Each end of a servo rotor needs a piece from which metal can be removed to balance it. Two per motor, 80,000 a year.

It presses onto a 16.015 mm ground seat against the end of the steel core, and stays tight at 100 °C and 6000 rpm. Round it goes a thin sleeve of 33.7 mm bore, which is glued on with a film of 0.1 mm. Magnets end 0.2 mm from its inner face, so it must not short their flux. There is 3 mm of axial room at the rear end; at the front a 19 mm shaft collar will be placed to suit. Balancing is by drilling shallow dimples in the outer face.

Next to the magnets the ring has to be non-magnetic, and it should drill cleanly, so I choose brass. It is a plain washer, blanked in a compound die and then reamed, because a punched bore is too rough for a press fit.

The bore is 15.985, which gives 0.03 of grip on the seat. Brass grows more than steel, and 80 K of heat takes about 16 x 7e-6 x 80 = 0.009 of it, so the ring stays tight. The outside is 33.5 and leaves the glue its 0.1 all round.

I make it 2 thick. A dimple of 3 diameter and 1 deep removes 0.06 g and still leaves half the thickness. More thickness would add inertia.

The model, in FreeCAD:

```python
"""Balance ring. The dimples that are drilled to balance each rotor are left out"""

import FreeCAD as App
import Part
from FreeCAD import Vector

CORE_BORE = 16
ROTOR_D, SLEEVE_T, GLUE = 34, 0.15, 0.1
MAGNET_D = ROTOR_D - 2 * SLEEVE_T - 2 * GLUE
BALANCE_T = 2
BALANCE_BORE = CORE_BORE - 0.015  # brass loosens when hot, so it grips 0.03

outside = MAGNET_D
bore = BALANCE_BORE
height = BALANCE_T

result = Part.makeCylinder(outside / 2, height).cut(Part.makeCylinder(bore / 2, height))
Part.show(result)
```
